Two of these hold a tool chest's carrying handle to the thin lid, each taking half of a 375 N lift, and 40,000 a year are needed for damp vans. Measured from the handle's centre, the handle's 8 mm rod points inward from its upright at 70.5 mm and ends at 42 mm, on an axis 8.2 mm above the lid, and must turn 88 degrees either way; its soft grip begins at 61.8 mm. The rod's bend into the upright has a 9 mm radius on its centre line and begins at 59.3 mm. Under the lid a stiffening channel with a 20 mm flat runs from front to back, centred at 48 mm, and is the only place strong enough to fasten to.

The rod pulls upward and has to turn, so it needs a hood over it, with a flange on the lid. Both are drawn from one piece of 1 mm DC01 in two steps, then trimmed, pierced and nickel plated.

The mouth is 61 mm from the centre, just inside the grip. There the hood steps down to a 4 mm land, 0.3 mm above the straight rod. The rod's bend begins 1.7 mm inside the mouth and has climbed that 0.3 mm when it gets there, so the rod bears on the mouth's edge, close to its upright. Further in, the crest is 0.6 mm higher and stays clear.

The flange is 32 x 37 mm. Its two rivet holes straddle the hood, 11.5 mm either side and 13 mm in from the mouth, over the channel. The pull acts 13 mm outside them and the flange's inner tip presses on the lid, so the two rivets share 187.5 N x 32 / 19 = 316 N.

CAD program (FreeCAD, mm):

```python
"""Saddle."""

import FreeCAD as App
import Part
from FreeCAD import Vector

RIVET_HOLE = 4.2
TOP = 300
PIVOT_Z = TOP + 8.2
ROD_D = 8
SADDLE_T = 1
SADDLE_L = 28
SADDLE_PLAY = 0.3
SADDLE_RISE, SADDLE_LAND = 0.6, 4  # the hood's crest steps down at its mouth, where the rod bears
SADDLE_FLANGE, SADDLE_HOLES = (32, 37), [(-13, -11.5), (-13, 11.5)]


def fillet_where(shape, radius, test):
    """Fillet the edges whose centre passes the test."""
    return shape.makeFillet(radius, [e for e in shape.Edges if test(e.CenterOfMass)])


def saddle_form(inset):
    """The saddle's outside (inset 0) or inside (inset one thickness), its mouth at x = 0."""
    half = ROD_D / 2 + SADDLE_PLAY + SADDLE_T - inset
    land = PIVOT_Z - TOP + half
    crest = land + SADDLE_RISE

    back = inset - SADDLE_L
    hood = Part.makeBox(20 - back, 2 * half, crest + 5, Vector(back, -half, -5))
    hood = fillet_where(hood, 10 - inset, lambda c: c.x < back + 0.1 and c.z > crest - 0.1)
    hood = fillet_where(hood, half - 0.3, lambda c: abs(c.y) > 1 and c.z > -4 and c.x < 19)

    step_x = -SADDLE_LAND - 2 - inset
    step = Part.makeBox(30, 2 * half, 10, Vector(step_x, -half, land))
    step = fillet_where(step, 2 + inset, lambda c: c.x < step_x + 0.1 and c.z < land + 0.1)

    flange = Part.makeBox(70, 70, 10, Vector(-50, -35, SADDLE_T - inset - 10))
    form = hood.cut(step).fuse(flange).removeSplitter()
    return fillet_where(
        form,
        1.5 + inset,
        lambda c: abs(c.z - (SADDLE_T - inset)) < 0.1 and abs(c.y) < 10 and -40 < c.x < 19,
    )


length, width = SADDLE_FLANGE
outline = Part.makeBox(length, width, 20, Vector(-length, -width / 2, 0))
outline = fillet_where(outline, 16, lambda c: abs(c.z - 10) < 0.1 and c.x < -length + 0.1)
outline = fillet_where(outline, 8, lambda c: abs(c.z - 10) < 0.1 and c.x > -0.1)
for x, y in SADDLE_HOLES:
    outline = outline.cut(Part.makeCylinder(RIVET_HOLE / 2, 22, Vector(x, y, -1)))

saddle = outline.common(saddle_form(0)).cut(saddle_form(SADDLE_T)).removeSplitter()

result = saddle
Part.show(result)
```
